- One of two long members of a panel-cleaning robot's frame; everything else hangs on them.
- Datum: the robot's lower end face, lengths up the slope; heights from the rail's mid-height.
- Four cross plates, 10 mm thick, butt against the inner side, centred at 72, 720, 1,092 and 1,192 mm. Each has two M5 threads in its edge, 15 mm above and below mid-height.
- M6 fixings on the outer side: handles at 38, 158, 1,250 and 1,370; covers at 696 and 1,120. From above: control box at 245 and 528. From below: wheel guards at 145, 165, 999 and 1,019. Cable clips sit on the inner side.
- Room: 1,397 mm between the end walls, 32 mm wide, 64 mm deep. A cover lies flat on the outer side.
- Load: half of a 38 kg robot, lifted at 98 and 1,310 mm.
- Outdoors, dusty. 600 a year.

Fixings arrive from all four sides at some twenty places, so a slotted profile beats a plain tube: nuts slide to their positions and only the plate joints are drilled. I take 30 x 60 mm with 8 mm slots: one on each narrow side and two on each tall side, whose centres lie 15 mm above and below mid-height, in line with the plates' threads.

Lifting gives at most 186 N x 1,212 / 4 = 56 N m. At 160 MPa that needs 350 mm³ of section modulus; a solid bar of this outline has 18,000, so the slots cost nothing that matters.

The profile is sawn to 1,390 mm, which leaves 3.5 mm to each end wall. At each plate, two 5.5 mm holes pass through. A 10 mm counterbore goes down to the slot's floor, 9 mm deep, so the screw heads sink below the cover. The holes are symmetrical about mid-height, so one rail serves left and right. It is left bare, since 6063 stands the weather.

CAD program (CadQuery, mm):

```python
"""Side rail."""

import cadquery as cq

LENGTH = 1400
PLATE = 10
CLEAR = {3: 3.4, 4: 4.5, 5: 5.5, 6: 6.6, 8: 8.5}
MODULE_W = 992
MODULE_Y = 86
RAIL_W, RAIL_H, RAIL_INSET = 30, 60, 5
SLOT_MOUTH, SLOT_LIP, SLOT_W, SLOT_WALL, SLOT_DEPTH, RAIL_BORE, RAIL_WEB = 8.2, 2.2, 16.5, 5.3, 9, 6.8, 2
SLOT_Z = (RAIL_W / 2, -RAIL_W / 2)
HEAD_WAY = 10
EDGE_ROOM = 9  # module frame to end plate
LOWER_Y, UPPER_Y = MODULE_Y - EDGE_ROOM, MODULE_Y + MODULE_W + EDGE_ROOM
MIDDLE_Y, MOTOR_PLATE_U = 715, 100
PLATE_Y = (LOWER_Y - PLATE / 2, MIDDLE_Y + PLATE / 2, UPPER_Y + PLATE / 2, UPPER_Y + MOTOR_PLATE_U + PLATE / 2)


def mirrored(half):
    """Corners of the right half, completed about x = 0."""
    return half + [(-x, y) for x, y in reversed(half)]


def whole(quarter):
    """Closed outline from the corners of its upper right quarter."""
    points = mirrored([(x, -y) for x, y in reversed(quarter)] + quarter)
    return points + points[:1]


def tee_slot():
    """Half of a profile's slot 8, as (across, deep)."""
    mouth, wide = SLOT_MOUTH / 2, SLOT_W / 2
    return [(mouth, 0), (mouth, SLOT_LIP), (wide, SLOT_LIP), (wide, SLOT_WALL), (wide - (SLOT_DEPTH - SLOT_WALL), SLOT_DEPTH)]


def rail_profile():
    """Outside of the slotted profile 30 x 60."""
    w, h = RAIL_W / 2, RAIL_H / 2
    slot, cell = tee_slot(), h - w
    side = [(w - deep, cell + y) for y, deep in reversed(mirrored(slot))]
    quarter = side + [(w, h)] + [(x, h - deep) for x, deep in slot]
    corners = ">(1,1,0) or <(1,1,0) or >(1,-1,0) or <(1,-1,0)"
    return (
        cq.Sketch()
        .polygon(whole(quarter))
        .vertices(f"not ({corners})")
        .fillet(0.5)
        .reset()
        .vertices(corners)
        .fillet(2)
        .reset()
    )


def rail_room():
    """Hollow between the two cells of the profile."""
    w = RAIL_W / 2
    waist = RAIL_H / 2 - w - SLOT_W / 2 - RAIL_WEB
    room = [(w - SLOT_LIP, waist), (9, waist), (9 - (SLOT_DEPTH - waist), SLOT_DEPTH)]
    return cq.Sketch().polygon(whole(room)).vertices().fillet(0.5).reset()


length = LENGTH - 2 * RAIL_INSET
section = cq.Workplane("XZ", origin=(0, RAIL_INSET, 0))
holes = [(y, z) for y in PLATE_Y for z in SLOT_Z]

rail = (
    section.placeSketch(rail_profile()).extrude(-length)
    .cut(section.placeSketch(rail_room()).extrude(-length))
    .cut(section.pushPoints([(0, z) for z in SLOT_Z]).circle(RAIL_BORE / 2).extrude(-length))
    .cut(
        cq.Workplane("YZ", origin=(-RAIL_W / 2, 0, 0))
        .pushPoints(holes)
        .circle(CLEAR[5] / 2)
        .extrude(RAIL_W)
    )
    .cut(
        cq.Workplane("YZ", origin=(RAIL_W / 2 - SLOT_DEPTH, 0, 0))
        .pushPoints(holes)
        .circle(HEAD_WAY / 2)
        .extrude(SLOT_DEPTH)
    )
)

result = rail
```
